A cast handle recess sits in the side wall of a battery box and has to be held from inside. One clamp grips it above and one below, which makes four a pack and 8,000 a year. Positions are from the recess's middle; depths are from the wall's outer face.

- Wall and stiffener together are 4.2 thick. Their opening, 86.8 long and 36.8 high, leaves 4.6 of stiffener beside it and 31.6 above and below it.
- The recess has four bosses, tapped M3 from behind, at ±37, ±13.5. Their rear faces are at depth 10.5.
- Between the bosses its pocket goes down to depth 12. There it is 60.4 long and 34.4 high, and a band 14.4 high runs the full length.
- A steel plate lies at depth 13.7.
- A fitter may pull the handle straight out with 400 N, at a pin 12.3 above the middle. The upper pair of screws then takes 400 x (13.5 + 12.3) / 27 = 382 N.

There is only 1.7 mm between the pocket's back and the steel plate. A 1.5 mm web behind the pocket would leave 0.2, too little for folded sheet. I make a bridge with a notch of 62 x 10 that fits round it with 0.8 mm of play. Its 1.5 mm web then lies flush with the pocket at depth 12, and the screws are countersunk into it.

Two legs, 94 apart outside, reach 7.8 mm forward to the stiffener. Beside the opening they would find only a narrow strip, so the clamp is 40 mm long and its legs run 29.6 mm past the opening's edge.

A pull of 382 N puts 191 N on each screw, 9.25 mm from the middle of a leg. That bends the 30 mm of web beside the notch: 1,770 N mm over 11.25 mm³ is 157 MPa. DC01 often yields near 200 but can yield from 140, so a proof load has to confirm it.

Laser, two countersinks, two bends and zinc make the part. Turned half round, the same clamp serves above and below.

The part in FreeCAD (millimetres):

```python
"""Handle clamp. A bridge behind each long edge of the recess (the dish): the lower takes a lift, the upper a pull. Its legs bear on the stiffener.
Drawn as the lower one, with y up. Origin: the recess's middle, at depth 12; z points out of the wall."""

import FreeCAD as App
import Part
from FreeCAD import Vector

THIN = 1.2
THICK = 3
CLEAR = {2.5: 2.7, 3: 3.4, 4: 4.5, 5: 5.5, 6: 6.6, 8: 9}  # clearance hole for each thread
FLAT_HEAD = {2.5: 4.7, 3: 5.6}
DISH_FLANGE, DISH_MOUTH, DISH_WALL, DISH_DEPTH = (94, 42), (82, 32), 2, 12
DISH_BODY = (DISH_MOUTH[0] + 2 * DISH_WALL, DISH_MOUTH[1] + 2 * DISH_WALL)
DISH_SEAT = (12, 10)
DISH_SCREWS = [(x, y) for y in (-13.5, 13.5) for x in (-37, 37)]
CLAMP_W = 40
CLAMP_T = 1.5


def channel(width, height, t, length):
    """A U that stands on its web and runs along y; sizes are outside."""
    outer = Part.makeBox(width, length, height, Vector(-width / 2, 0, 0))
    inner = Part.makeBox(width - 2 * t, length, height, Vector(t - width / 2, 0, t))
    outer = outer.makeFillet(2 * t, [e for e in outer.Edges if e.BoundBox.YLength > length / 2 and e.CenterOfMass.z < height / 2])
    inner = inner.makeFillet(t, [e for e in inner.Edges if e.BoundBox.YLength > length / 2 and e.CenterOfMass.z < t + height / 2])
    return outer.cut(inner)


CLAMP_SEATS = [Vector(x, y, 0) for x, y in DISH_SCREWS if y < 0]

top, head = DISH_SEAT[1] - DISH_BODY[1] / 2, FLAT_HEAD[3] / 2
clamp = channel(DISH_FLANGE[0], DISH_DEPTH - THIN - THICK, CLAMP_T, CLAMP_W)
clamp = clamp.translated(Vector(0, top - CLAMP_W, 0))

width = DISH_BODY[0] - 2 * DISH_SEAT[0]
notch = Part.makeBox(width, DISH_BODY[1], CLAMP_T, Vector(-width / 2, -DISH_BODY[1] / 2, 0))
notch = notch.makeFillet(2, [e for e in notch.Edges if e.BoundBox.ZLength > CLAMP_T / 2])
clamp = clamp.cut(notch)

hole = CLEAR[3] / 2
for seat in CLAMP_SEATS:
    clamp = clamp.cut(Part.makeCylinder(hole, DISH_DEPTH, seat))
    clamp = clamp.cut(Part.makeCone(head, hole, head - hole, seat))  # 90 degree countersink

result = clamp
Part.show(result)
```
